- Joins each end of a robot's forearm tube to a sheet bracket, and lets servo leads through.
- Datum: the bracket's face, on the tube's axis.
- Bracket: 2 mm sheet, 25 mm wide with a rounded end, a 10.7 mm hole, and four M2 threads round it on a 17 mm circle.
- Tube: 12.7 mm outside, bored to 11.3 mm for the first 10.5 mm. Two opposite 1.7 mm cross holes lie 5 mm from its end.
- Leads: a bare plug, 7.9 x 2.6 mm in section, must pass after assembly; a slit rubber bush then lines the way.
- Screw heads: 4 mm across, on the tube's side.
- Bending: 4.5 N·m when shoulder and elbow both stall. The two hubs of a tube must keep their angle to each other.
- Indoors; 400 a year.

The plug decides the bore: its diagonal is 8.3 mm, so the hole is 8.4 mm. Outside it, the tube's seat allows 11.3 mm. I make the spigot 11.24 mm, for a thin, even bond line, and 10 mm long. The wall between is 1.4 mm.

Threaded cross holes, M1.6, take two small screws through the tube. They set the angle while the adhesive cures and back it up later. They weaken the spigot: 4.5 N·m on about 76 mm³ there gives some 59 MPa even if the tube carries nothing, which is low for 6061.

The flange is 25 mm across, like the bracket, and 2 mm thick. Its four 2.3 mm holes leave the screw heads just clear of the tube. A short 10.4 mm pilot on the other face drops into the bracket's hole and centres the joint.

All but the small holes is round, so it is turned from bar; a jig places the holes.

CAD program (build123d, mm):

```python
"""Forearm hub."""

from build123d import *

CLEAR = {2: 2.3, 2.5: 2.8, 3: 3.4, 4: 4.5}
LEAD_IN = 0.4
PCD = 17
PATTERN = [(PCD / 2 * i, PCD / 2 * j) for i, j in ((1, 0), (0, 1), (-1, 0), (0, -1))]
LINK_W = 25
TUBE_D = 12.7
HUB_T = 2
HUB_BORE = 8.4
HUB_PILOT = (10.4, 1.2)
HUB_SPIGOT = (11.24, 10)
HUB_SCREW = 5
PEG = (1.6, 2)


def profile(*points):
    """A closed outline of (radius, z) points, ready to revolve about z."""
    with BuildSketch(Plane.XZ) as sketch:
        with BuildLine():
            Polyline(*points, close=True)
        make_face()
    return sketch.sketch


def holes(plane, points, d):
    with BuildSketch(plane) as sketch:
        with Locations(*points):
            Circle(d / 2)
    return sketch.sketch


screw = CLEAR[2]

bore, pilot, spigot, top = HUB_BORE / 2, HUB_PILOT[0] / 2, HUB_SPIGOT[0] / 2, HUB_T + HUB_SPIGOT[1]
with BuildPart() as hub:
    revolve(profile((bore + 0.2, -HUB_PILOT[1]), (pilot - 0.3, -HUB_PILOT[1]), (pilot, 0.3 - HUB_PILOT[1]), (pilot, 0), (LINK_W / 2, 0), (LINK_W / 2, HUB_T), (spigot, HUB_T), (spigot, top - LEAD_IN),
                    (spigot - LEAD_IN, top), (bore + 0.2, top), (bore, top - 0.2), (bore, 0.2 - HUB_PILOT[1])), Axis.Z)
    extrude(holes(Plane.XY, PATTERN, screw), HUB_T, mode=Mode.SUBTRACT)
    extrude(holes(Plane.YZ, [(0, HUB_T + HUB_SCREW)], PEG[0]), TUBE_D, both=True, mode=Mode.SUBTRACT)  # cross screws

result = hub.part
```
